This rod joins a pump's cast-iron crosshead to a ceramic plunger. Three per pump, 900 a year. Distances run forward from the crosshead pin's axis.

- Crosshead: front face at 40 mm, with a 22 mm bore back to 23 mm. A 5 mm cross hole for a spring pin, parallel to the crosshead pin, at 31.5 mm.
- Oil seal for a 35 mm shaft: fixed in the crankcase, so its lip sweeps the rod from 48 to 115 mm. It is pushed on over the rod's front end.
- Rubber slinger, 30.4 mm bore, from 124 to 128 mm; then a 3 mm washer with a 22.5 mm bore.
- Plunger: rear face at 131 mm, bore 22 mm. The rod centres it. An M14 stud clamps it, with its rear end at 149 mm.

The rod pushes with 19.7 kN and pulls with about 1 kN, 650 times a minute. Oil wets one end, leaked sea water the other.

Sea water reaches the front half, so the rod is 316 stainless. It is turned, and the running and fitting diameters are then ground.

The push goes through shoulders, not through fits. At the crosshead, the 35 mm body bears on the face round the bore's chamfered mouth: 19,700 / 510 mm² = 39 MPa. The pilot behind it is only 0.02 mm tight, so it centres the rod without straining the iron round the cross hole. The spring pin takes just the pull.

The 35 mm track runs from 40 to 119 mm and covers the whole sweep of the lip. It then tapers to 31 mm over 5 mm, and this cone opens the seal as it is pushed on. The slinger grips the 31 mm neck. The neck's end face carries the washer at 19,700 / 357 mm² = 55 MPa.

A 21.94 mm spigot reaches 40 mm into the plunger to centre it, and is tapped M14 for the stud.

The part in CadQuery (millimetres):

```python
"""Plunger rod."""

import math
import cadquery as cq

PLAY = 0.06
STEM_PRESS = 0.02  # the plunger rod's light fit in the iron crosshead; its shoulder and cross pin take the load
SMALL_D = 42
HEAD_FRONT = 40
POCKET_Z = SMALL_D / 2 + 2
STEM_D, STEM_END, STEM_PILOT, STEM_SPIGOT, STEM_NECK, STEM_LEAD = 35, 128, 22, 43, 31, 5
CROSS_PIN_Z = (POCKET_Z + HEAD_FRONT) / 2
SPRING_PIN_D = 5  # nominal diameter: that of the drilled hole
SLINGER_T = 4
PLUNGER_BORE = 22
TIE_D = 14
TIE_GRIP = 22


def turned(*corners):
    """A body of revolution about Z through (diameter, z) corners."""
    return (
        cq.Workplane("XZ")
        .polyline([(d / 2, z) for d, z in corners])
        .close()
        .revolve(360, (0, 0), (0, 1))
    )


def tapped(d, pitch, length):
    """A drilled and tapped hole down from z = 0."""
    drill, depth = d - pitch, length + 2 * pitch
    tip = drill / 2 * math.tan(math.radians(20))
    return turned((0, 0), (0, -depth - tip), (drill, -depth), (drill, -length), (d, -length), (d, 0))


def cross_hole():
    """The hole of the pin that locks the plunger rod in the crosshead."""
    return (
        cq.Workplane("XZ", origin=(0, 0, CROSS_PIN_Z))
        .circle(SPRING_PIN_D / 2)
        .extrude(STEM_D, both=True)
    )


def stem_body():
    """The plunger rod without its holes, at its finished, ground size. A cone leads the oil seal's lip on; the slinger sits in front of it."""
    pilot, spigot = STEM_PILOT + STEM_PRESS, PLUNGER_BORE - PLAY
    neck, end = STEM_END - SLINGER_T, STEM_END + STEM_SPIGOT
    return turned(
        (0, POCKET_Z),
        (pilot - 2, POCKET_Z),
        (pilot, POCKET_Z + 1),
        (pilot, HEAD_FRONT),
        (STEM_D, HEAD_FRONT),
        (STEM_D, neck - STEM_LEAD),
        (STEM_NECK, neck),
        (STEM_NECK, STEM_END),
        (spigot, STEM_END),
        (spigot, end - 1),
        (spigot - 2, end),
        (0, end),
    )


result = (
    stem_body()
    .cut(cross_hole())
    .cut(tapped(TIE_D, 2, TIE_GRIP + 4).translate((0, 0, STEM_END + STEM_SPIGOT)))
)
```
